Design the screw terminal that joins a cable lug to the circuit board of a generator's voltage regulator. Heights are from the board's top.

- **Screw:** M4 x 8, 0.7 mm pitch, tightened to 0.8 N m. Its washer and clamp plate take 1.6 mm under the head. The 8 mm wide lug goes under the plate.
- **Insulating body:** deck at 8.4 mm, between walls 8.7 mm apart there. Two slots, 4.1 x 0.9 mm and 2.8 mm deep, lie 4.3 mm either side of the screw's axis, long sides from wall to wall. Between them a saddle at 10 mm surrounds a blind well, 6.6 x 5.2 mm, with its floor at 3.7 mm.
- **Board:** 1.6 mm thick, with 4.8 x 1.3 mm slots below the body's; 4.1 mm is free underneath.

Terminals go in from above and must stay in the body until soldered. They carry up to 15 A continuously and 18 A for 10 s, in damp, shaking surroundings. We need 160,000 a year.

The terminal must carry 15 A and hold an M4 thread, yet drop into two narrow slots. A staple stamped from 0.8 mm brass C260 does this: brass conducts, bends and draws well, and tin helps it solder.

- **Thread:** 0.8 N m pulls with about 0.8 / (0.2 x 0.004) = 1,000 N. Plain sheet gives only 1.1 turns, so a collar is drawn 1.1 mm down and tapped, for 1.9 / 0.7 = 2.7 turns. At 4.8 mm diameter it clears the 5.2 mm well.
- **Top:** 7 mm wide, about 0.85 mm clear of each wall. Its face at 10.8 mm keeps the screw's tip 0.7 mm off the well's floor, even without a lug.
- **Legs:** two of 4 x 0.8 mm give 6.4 mm², or 2.3 A/mm² at 15 A. They also take the screw's torque in the body's slots.
- **Barbs:** 4.4 mm across, they bite 0.15 mm into each end of a slot and resist lifting.
- **Tips:** narrowed to 2.8 mm to find the slots, they reach 1.6 mm below the board for solder.

The part in CadQuery (millimetres):

```python
"""Terminal."""

import cadquery as cq

BARB = 0.2
BARB_L = 1.2
LEAD_IN = 0.6
TAIL = 3.2  # legs below the board's top
DECK_H = 8.4
DECK_T = 2.8
TERMINAL_T, TERMINAL_W, TERMINAL_SPAN, TERMINAL_H, TERMINAL_R = 0.8, 7, 9.4, 10.8, 0.65
COLLAR_H = 1.1  # drawn from the terminal and tapped
LEG_W = 4
LEG_BARB_Z = DECK_H - DECK_T / 2
SCREW = 4


def barb(width, z):
    """Ramp and shoulder of a barb on the +x edge of a leg."""
    return [(width / 2, z - BARB_L), (width / 2 + BARB, z), (width / 2, z)]


def both_edges(half):
    return half + [(-x, z) for x, z in reversed(half)]


def leg_edge():
    """The +x edge of a terminal's leg, from its tip to the shoulder."""
    return [(LEG_W / 2 - LEAD_IN, -TAIL), (LEG_W / 2, 2 * LEAD_IN - TAIL), *barb(LEG_W, LEG_BARB_Z), (LEG_W / 2, DECK_H)]


def make_terminal():
    outer = (
        cq.Workplane("XY")
        .box(TERMINAL_W, TERMINAL_SPAN, 2 * TERMINAL_H)
        .edges("|X")
        .fillet(TERMINAL_R + TERMINAL_T)
    )
    inner = (
        cq.Workplane("XY")
        .box(TERMINAL_W, TERMINAL_SPAN - 2 * TERMINAL_T, 2 * (TERMINAL_H - TERMINAL_T))
        .edges("|X")
        .fillet(TERMINAL_R)
    )
    outline = (
        cq.Workplane("XZ")
        .polyline(both_edges([*leg_edge(), (TERMINAL_W / 2, DECK_H), (TERMINAL_W / 2, TERMINAL_H)]))
        .close()
        .extrude(TERMINAL_SPAN, both=True)
    )
    collar = (
        cq.Workplane("XY", origin=(0, 0, TERMINAL_H - TERMINAL_T))
        .circle((SCREW + TERMINAL_T) / 2)
        .extrude(-COLLAR_H)
    )
    return (
        outer.cut(inner)
        .intersect(outline)
        .union(collar)
        .faces(">Z")
        .workplane(origin=(0, 0, 0))
        .hole(SCREW)
    )


result = make_terminal()
```
